Each front jack of our tunnel rig hangs on the end of a sliding box beam. The beam is 120 mm wide and 400 mm high, with two upright webs 16 mm thick and 360 mm high. The webs are welded square to an end plate. I want extra metal on the outside of each web at that weld.

Take the end plate's face as datum. The jack stands 150 mm beyond it and pushes up with about 300 kN. On its short side, the end plate reaches only 15 mm past the web's outer face. When the beam is drawn in, the mouth of its housing stops 100 mm from the datum, and nothing wider than the beam may enter it.

It works in mud and water. We need 120 a year.

The joint carries 300 kN of shear and 300 × 0.15 = 45 kNm of bending. A flat plate on each web's outer face is the simplest way to add section there. It is cut from 12 mm S355, the same steel as the beam, and welded on.

At the end plate it is 260 mm high, so it adds 12 × 260 mm to a web of 16 × 360 mm, about half as much again. The 12 mm also stays 3 mm inside the end plate's near edge. That ledge is too narrow for the weld: a 3 mm fillet has a throat of only 0.7 × 3 = 2.1 mm, for a 12 mm plate. So the plate's 260 mm edge is bevelled at 45°, 10 mm deep from the outer face, and the groove is filled with weld. The plate is alike above and below, so turned over it fits the other web. The web's own weld to the end plate is ground flush first, so that the plate lies flat. A fillet there would be ground away whole. So I ask the web's designer to bevel the web's end too, at 45° and 14 mm deep from its outer face, and it is welded in that groove.

Away from the joint the plate tapers to a nose of 45 mm radius. The added stiffness then fades out along the web instead of stopping at a line across it. The centre of the nose lies 40 mm off the end plate, so the nose ends at 85 mm. The 6 mm fillet round it ends at 85 + 6 = 91 mm, 9 mm short of the housing's mouth when the beam is drawn in. With the centre at 50 mm, the fillet would end at 101 mm, 1 mm inside the mouth.

CAD program (FreeCAD, mm):

```python
"""Slider doubler.

X runs outward from the rig's middle: the end plate's face, the brief's datum, lies at x = SLIDER_END = 1980.
Z is up from the beam's mid-height, and y = 0 is the middle of the plate's thickness.
"""

import math
import FreeCAD as App
import Part
from FreeCAD import Vector

BULKHEAD = 20
SLIDER_DOUBLER = 12
JACK_X = 2130
JACK = 260

SLIDER_END = JACK_X - JACK / 2 - BULKHEAD


def make_slider_doubler():
    y = -SLIDER_DOUBLER / 2
    x, r = SLIDER_END - 40, 45  # the round nose
    bottom = Vector(SLIDER_END, y, -130)
    top = Vector(SLIDER_END, y, 130)

    # The sides run from the corners tangent to the nose
    angle = math.atan2(130, 40) + math.acos(r / math.hypot(40, 130))
    dx, dz = r * math.cos(angle), r * math.sin(angle)
    upper = Vector(x + dx, y, dz)
    lower = Vector(x + dx, y, -dz)

    outline = Part.Wire([
        Part.LineSegment(bottom, top).toShape(),
        Part.LineSegment(top, upper).toShape(),
        Part.Arc(upper, Vector(x - r, y, 0), lower).toShape(),
        Part.LineSegment(lower, bottom).toShape(),
    ])
    part = Part.Face(outline).extrude(Vector(0, SLIDER_DOUBLER, 0))

    # Bevelled from the outer face, at +y, for the groove weld to the end plate
    edges = [e for e in part.Edges
             if e.CenterOfMass.distanceToPoint(Vector(SLIDER_END, SLIDER_DOUBLER / 2, 0)) < 0.01]
    return part.makeChamfer(10, edges)


result = make_slider_doubler()
Part.show(result)
```
